Two of these close the ends of a press tester's base: 300 a year. Sizes are from the machine's middle (x, both hands) and the base's underside (z).

- Side profiles: M6 at x 267, z 30 and 82; 4 mm dowels at x 271, z 14 and 98.
- Table bed: M6 at x 39, z 55 and 85; dowels at x 55.5, z 53.5.
- Deck pins, 4 mm: z 105, x 75.3, 95.65, 116, 146.3, 192, 237.7.
- Rear panel: M4 at z 8.5, x 110 and 237.7.
- From below, 7.5 mm from the inner face: M4 at x 80 and 140, M8 feet at x 210.

A 60 mm square motor with its corners cut back 10 mm, centred at z 88, and the decks over the middle 302 mm (above z 110) are drawn out across it. Sockets and a fan fill x 69 to 227, z 24 to 84. Live tabs at x +165 reach down to z 11.9.

Room: 551 wide, z 3 to 111, 15.5 deep; at the front, round switch backs stand 2 mm into it at x +61 to +221, z 82 to 88. The bed brings 480 N down and 53 N·m of twist.

Most of this piece has to be open, so I treat it as a flat frame milled from 15 mm 6061 plate. Two windows, 179 × 80 mm with 11 mm corners, pass the sockets, fan, switches and cables. They leave a strip 15 mm high above and 11 mm below. Each side carries 480/2 N plus 53 N·m over 534 mm, 340 N in all. Even if the upper strip took it alone, 340 · 89.5 / 562 gives 54 MPa, which 6061 bears easily.

A notch 62 mm wide down to z 57 clears the motor by 1 mm. A shallow one, its floor 302 mm wide between 11 mm corners, lets the decks pass. At x +165 the sill dips to z 8, nearly 4 mm under the live tabs. The switch nearest the middle is tight: its round back enters the plate at x 61.4, z 84.6, which is 10.7 mm from the centre of the window's 11 mm corner. That leaves 0.3 mm, so push this switch away from the middle in its hole before its nut is tightened. The M6 heads sink 6.5 mm into the outer face.

All holes for both ends are in one part, so there is one program and one spare. Each end leaves a few of them empty.

The part in build123d (millimetres):

```python
"""Cross member. Ties the sides and the Y bed together, inside the fascia and inside the rear panel"""

from build123d import *

BACK = (0, 1, 0)
FORTH = (0, -1, 0)
UP = (0, 0, 1)
BOTH = (-1, 1)
CLEAR = {3: 3.4, 4: 4.5, 5: 5.5, 6: 6.6, 8: 9}
HEAD_ROOM = {3: 6, 4: 7.5, 5: 9.5, 6: 11}
DOWEL_PRESS = 3.97
DOWEL_SLIP = 4.02
LEAD_IN = 0.5
SHEET = 1.5
FOOT_H = 26
FOOT_X = 210
BASE_W = 554
FASCIA_D = 52
FASCIA_L = BASE_W - 2 * SHEET
FASCIA_WALL = 3
ROCKER_X = 165
SIDE_TOP = 24
SIDE_PORT_X = 10
SIDE_PORT_ZS = (30, 82)
SIDE_DOWELS = [(6, 14), (6, 98)]  # at each end, into the cross member
CROSS_T, CROSS_TOP, CROSS_WINDOW_X, CROSS_WINDOW_Z, CROSS_R, CROSS_SINK = 15, 110.8, (61, 240), (14, 94), 11, 6.5
CROSS_DIP_W, CROSS_DIP_Z = 40, 8  # behind the rocker the window's sill dips under the mains tabs and their insulated receptacles
CROSS_NOTCHES = [(62, 57), (324, 109)]  # width and floor of the notches that the Y motor and the inner decks are drawn back through
FASCIA_SCREW_XS, PANEL_SCREW_Z, PANEL_SCREW_X = (80, 140), 8.5, 110
DECK_SEAM, DECK_GAP = 131, 0.3
DECK_SCREW_Z = 105
DECK_SCREW_IN = 15
AXIS_H = 33
Y_AXIS_Z = 114
BED_T = 6
BED_Z = Y_AXIS_Z - AXIS_H
BED_PORT_X = 39
BED_PORT_ZS = (0, 30)
BED_BOSS = 9
Y_COVER_W = 120


def facing(points, way):
    """A place at each point, with its z axis along way."""
    return [Plane(origin=p, z_dir=way).location for p in points]


def about(width, middle=0):
    return middle - width / 2, middle + width / 2


def patch(x, y, radius=0, mode=Mode.ADD):
    size = abs(x[1] - x[0]), abs(y[1] - y[0])
    with Locations((sum(x) / 2, sum(y) / 2)):
        RectangleRounded(*size, radius, mode=mode) if radius else Rectangle(*size, mode=mode)


def rod(points, way, d, length, mode=Mode.ADD):
    with Locations(*facing(points, way)):
        Cylinder(d / 2, length, align=(Align.CENTER, Align.CENTER, Align.MIN), mode=mode)


def cone(points, way, d0, d1, length, mode=Mode.ADD):
    with Locations(*facing(points, way)):
        Cone(d0 / 2, d1 / 2, length, align=(Align.CENTER, Align.CENTER, Align.MIN), mode=mode)


def drill(points, way, d, depth):
    rod(points, way, d, depth, Mode.SUBTRACT)


def counterbore(points, way, m, through, sink):
    drill(points, way, CLEAR[m], through)
    drill(points, way, HEAD_ROOM[m], sink)


def seat(points, way, d, depth):
    """A reamed or bored seat with its lead-in."""
    drill(points, way, d, depth)
    cone(points, way, d + 2 * LEAD_IN, d, LEAD_IN, Mode.SUBTRACT)


def shifted(points, by):
    return [Vector(p) + Vector(by) for p in points]


DECK_SPANS = [(Y_COVER_W / 2 + DECK_GAP, DECK_SEAM), (DECK_SEAM + DECK_GAP, BASE_W / 2 - SIDE_TOP - DECK_GAP)]
DECK_SCREW_XS = [x for a, b in DECK_SPANS for x in (a + DECK_SCREW_IN, b - DECK_SCREW_IN)]
DECK_SCREWS = [(s * x, DECK_SCREW_Z) for s in BOTH for x in DECK_SCREW_XS]
DECK_RESTS = [(s * sum(span) / 2, DECK_SCREW_Z) for s in BOTH for span in DECK_SPANS]
FRAME_SCREWS = [(s * x, z) for s in BOTH for x, z in [*((BASE_W / 2 - SIDE_PORT_X, z) for z in SIDE_PORT_ZS), *((BED_PORT_X, BED_Z - FOOT_H + z) for z in BED_PORT_ZS)]]
BED_DOWELS = [(s * (Y_COVER_W - BED_BOSS) / 2, BED_BOSS / 2 - BED_T) for s in BOTH]
FRAME_DOWELS = {"bed": [(x, BED_Z - FOOT_H + z) for x, z in BED_DOWELS], "side": [(s * (BASE_W / 2 - x), z) for s in BOTH for x, z in SIDE_DOWELS]}
PANEL_SCREWS = [(s * x, PANEL_SCREW_Z) for s in BOTH for x in (PANEL_SCREW_X, DECK_SCREW_XS[-1])]
FASCIA_SCREWS = [(s * x, FASCIA_D - CROSS_T / 2, 0) for s in BOTH for x in FASCIA_SCREW_XS]
FRONT_FEET = [(s * FOOT_X, FASCIA_D - CROSS_T / 2, 0) for s in BOTH]

with BuildPart() as member:
    with BuildSketch(Plane.XZ):
        patch(about(FASCIA_L - 1), (FASCIA_WALL, CROSS_TOP))
        for s in BOTH:
            patch([s * x for x in CROSS_WINDOW_X], CROSS_WINDOW_Z, CROSS_R, Mode.SUBTRACT)
        patch(about(CROSS_DIP_W, ROCKER_X), (CROSS_DIP_Z, CROSS_WINDOW_Z[1]), CROSS_R, Mode.SUBTRACT)
        for width, floor in CROSS_NOTCHES:
            patch(about(width), (floor, 2 * CROSS_TOP), CROSS_R, Mode.SUBTRACT)
    extrude(amount=CROSS_T)
    counterbore([(x, -CROSS_T, z) for x, z in FRAME_SCREWS], BACK, 6, CROSS_T, CROSS_SINK)
    seat([(x, 0, z) for x, z in DECK_SCREWS + DECK_RESTS], FORTH, DOWEL_PRESS, CROSS_T)  # for each deck two pins at the front; a pin and two M3 screws at the rear
    seat([(x, 0, z) for points in FRAME_DOWELS.values() for x, z in points], FORTH, DOWEL_SLIP, CROSS_T)
    drill([(x, 0, z) for x, z in PANEL_SCREWS], FORTH, 4, CROSS_T)
    for points, m in ((FASCIA_SCREWS, 4), (FRONT_FEET, 8)):
        drill(shifted(points, (0, -FASCIA_D, 0)), UP, m, CROSS_WINDOW_Z[0])

result = member.part
```
